- Carries the bush of a scissor lift's centre pivot in one of the outer arms. 60 a year.
- Datum: the arm's middle plane. The arm is a steel box 60 mm wide with 10 mm walls.
- Both walls have a 90 mm hole, bevelled outside at 45 degrees and 8 mm deep, to join this part to the arm.
- The bush is 70.07 mm outside and 66 mm long, with a 2 mm flange 82 mm across on its inboard end. It is pressed in.
- Room along the pin: 36.5 mm outboard; 34.5 mm inboard, with the bush's flange beyond that.
- Radial load up to 73 kN, while the joint swings through 80 degrees.
- The bores of both outer arms must end up in line.

A load of 73 kN has to pass from the bush into both walls of a hollow arm. A thick sleeve through the arm, welded at both walls, does that without crushing the box.

It is turned from S355, which welds well to the arm, at 89.8 mm outside and 68 mm long. The 0.2 mm of play lets it slide into the 90 mm holes. It stands 4 mm proud on each side, so the weld can fill the bevel and finish against the boss's end. It still stays within the 34.5 mm allowed inboard.

The bore is turned to 66 mm and finished at 70 mm. Welding pulls the frame, so the bores are finished in line afterwards. A bore turned straight to 70 mm would leave nothing to finish; 66 mm leaves 2 mm a side. The model shows the boss as turned. Once the frame is welded, the bore is opened to 70 mm, which takes the turned chamfers with it and leaves a wall of 9.9 mm. Pressure under the bush is then 73,000 / (70 x 66) = 16 MPa. New chamfers of 1 mm, cut after boring, lead the bush in.

The model, in build123d:

```python
"""Outer centre boss, as turned, before it is welded in and bored."""

from build123d import *

BOTTOM = (Align.CENTER, Align.CENTER, Align.MIN)
CENTRE_BOSS_D = 90
BOSS_L = 68
WELD_GAP = 0.2
CENTRE_BUSH_D = 70
BORE_STOCK = 2  # a side; bored out in line, and chamfered anew, in the welded frame


def drill(holes):
    """Drills the part in hand."""
    for hole in holes:
        with Locations(Plane(hole.at, z_dir=hole.along)):
            Cylinder(hole.d / 2, hole.depth, align=BOTTOM, mode=Mode.SUBTRACT)


def outline(corners):
    """A polygon on XY; a third number rounds that corner."""
    with BuildSketch() as sketch:
        with BuildLine():
            Polyline(*[c[:2] for c in corners], close=True)
        make_face()
        for c in corners:
            if len(c) > 2:
                fillet(sketch.vertices().sort_by_distance((c[0], c[1], 0))[0], c[2])
    return sketch.sketch


def half_section(corners):
    """Radius and height of each corner of a piece that is turned about Z."""
    return Plane.XZ * outline(corners)


def sleeve_section(bore, d, low, high, lead=1):
    r, big = bore / 2, d / 2
    return [(r + lead, high), (big - lead, high), (big, high - lead), (big, low + lead), (big - lead, low), (r + lead, low), (r, low + lead), (r, high - lead)]


OUTER_BOSS = sleeve_section(CENTRE_BUSH_D - 2 * BORE_STOCK, CENTRE_BOSS_D - WELD_GAP, -BOSS_L / 2, BOSS_L / 2)
corners = OUTER_BOSS
holes = ()

with BuildPart() as part:
    revolve(half_section(corners), Axis.Z)
    drill(holes)

result = part.part
```
